A plastic coupling joins two lengths of welding wire conduit behind a robot's junction box. It needs a support on the box's roof.

Datum: midway between two tapped M5 holes in the roof, 16 mm apart across the box. The roof's rear edge is 31 mm behind them, the nearer end of the box 16 mm to the side.

The coupling's base is 50 by 30 mm. Its centre must lie 61 mm behind the datum, 32 mm toward that end and 32 mm above the roof. It slopes upward to the rear at 42° and has two M5 threads 25 mm apart along the slope. The conduit's axis is 25 mm above the base.

The box's lid pulls off to the rear, so keep everything there above roof level. Allow for a 100 N tug on the conduit, up to 70 mm behind the coupling's centre. Dusty cell. 300 a year.

One bend gives the slope, so this is sheet work: S235, 4.76 mm thick, laser cut and folded once by 42°.

The strip is 32 mm wide. Its foot lies flat on the roof with two 5.5 mm holes. The bend lies at the roof's edge, and the leg rises from there, so the lid slides out underneath.

The coupling must sit 32 mm to the side, past the end of the box. A wing on the leg, 50 by 48 mm, carries it there, and the conduit then has a free run down beside the box. The wing matches the coupling's length, and starts far enough up the leg to stay out of the bend.

A 100 N tug acts at most about 115 mm from the bend. That is 11.5 N m on a section modulus of 121 mm³, or 95 MPa. A tug that lifts the foot's rear bends it hardest across its two holes, up to 135 mm from the tug: 13.5 N m on the 21 mm of width left there, 79 mm³, or 170 MPa. Yield is 235 MPa, so the strip stays straight.

CAD program (FreeCAD, mm):

```python
"""Conduit holder. A wing of its leg carries the coupling beside the box, so that the supply conduit has a free run down.
Drawn where it sits on the robot: the datum between the roof's two holes is at (-105, -18, 466), the rear is -x, and the box's nearer end lies toward -y."""

import math
import FreeCAD as App
import Part
from FreeCAD import Vector

CLEAR = {3: 3.4, 4: 4.5, 5: 5.5, 6: 6.6, 8: 9, 10: 11, 12: 13.5, 16: 18}
PLATE = 4.76
BOX_LOW = 368
BOX_HEIGHT = 98
HOLDER_Y, HOLDER_WIDTH, HOLDER_FOOT, HOLDER_ANGLE, HOLDER_LEG = -18, 32, (-96, -137), 42, 66
COUPLING = (50, 30, 34)
BEND = 5  # inside radius
CORNER = 3

BOX_TOP = BOX_LOW + BOX_HEIGHT
HOLDER_KNEE = App.Placement(Vector(HOLDER_FOOT[1], HOLDER_Y, BOX_TOP + PLATE / 2), App.Rotation(Vector(0, 1, 0), HOLDER_ANGLE))


def bent_strip():
    """The foot and the leg, with square corners."""
    side = HOLDER_Y - HOLDER_WIDTH / 2
    middle = BEND + PLATE / 2
    centre = Vector(HOLDER_FOOT[1] + middle * math.tan(math.radians(HOLDER_ANGLE / 2)), side, BOX_TOP + PLATE + BEND)

    def on_bend(radius, angle):
        a = math.radians(angle)
        return centre + Vector(-math.sin(a), 0, -math.cos(a)) * radius

    def bend(radius):
        return Part.Arc(*[on_bend(radius, a) for a in (0, HOLDER_ANGLE / 2, HOLDER_ANGLE)]).toShape()

    foot_low = Vector(HOLDER_FOOT[0], side, BOX_TOP)
    foot_high = Vector(HOLDER_FOOT[0], side, BOX_TOP + PLATE)
    tip_low, tip_high = [HOLDER_KNEE.multVec(Vector(-HOLDER_LEG, -HOLDER_WIDTH / 2, z)) for z in (-PLATE / 2, PLATE / 2)]
    profile = Part.Wire([
        Part.makeLine(foot_low, on_bend(BEND + PLATE, 0)),
        bend(BEND + PLATE),
        Part.makeLine(on_bend(BEND + PLATE, HOLDER_ANGLE), tip_low),
        Part.makeLine(tip_low, tip_high),
        Part.makeLine(tip_high, on_bend(BEND, HOLDER_ANGLE)),
        bend(BEND).reversed(),
        Part.makeLine(on_bend(BEND, 0), foot_high),
        Part.makeLine(foot_high, foot_low),
    ])
    return Part.Face(profile).extrude(Vector(0, HOLDER_WIDTH, 0))


# The wing lies in the leg's plane and reaches out toward -y
wing = Part.makeBox(COUPLING[0], 1.5 * HOLDER_WIDTH, PLATE, Vector(-HOLDER_LEG, -1.5 * HOLDER_WIDTH, -PLATE / 2))
holder = bent_strip().fuse(wing.transformed(HOLDER_KNEE.toMatrix())).removeSplitter()

# Round the outer corners; the inner one, between wing and leg, stays sharp
inner = HOLDER_KNEE.multVec(Vector(COUPLING[0] - HOLDER_LEG, -HOLDER_WIDTH / 2, 0))
corners = [e for e in holder.Edges if abs(e.Length - PLATE) < 1e-3 and (e.CenterOfMass - inner).Length > 1]
holder = holder.makeFillet(CORNER, corners)

holes = []
for y in (-1, 1):
    spot = Vector(HOLDER_FOOT[0] - 9, HOLDER_Y + y * HOLDER_WIDTH / 4, BOX_TOP - 1)
    holes.append(Part.makeCylinder(CLEAR[5] / 2, PLATE + 2, spot))
for x in (-1, 1):
    spot = Vector(COUPLING[0] / 2 - HOLDER_LEG + x * COUPLING[0] / 4, -HOLDER_WIDTH, -PLATE / 2 - 1)
    holes.append(Part.makeCylinder(CLEAR[5] / 2, PLATE + 2, spot).transformed(HOLDER_KNEE.toMatrix()))

result = holder.cut(holes)
Part.show(result)
```
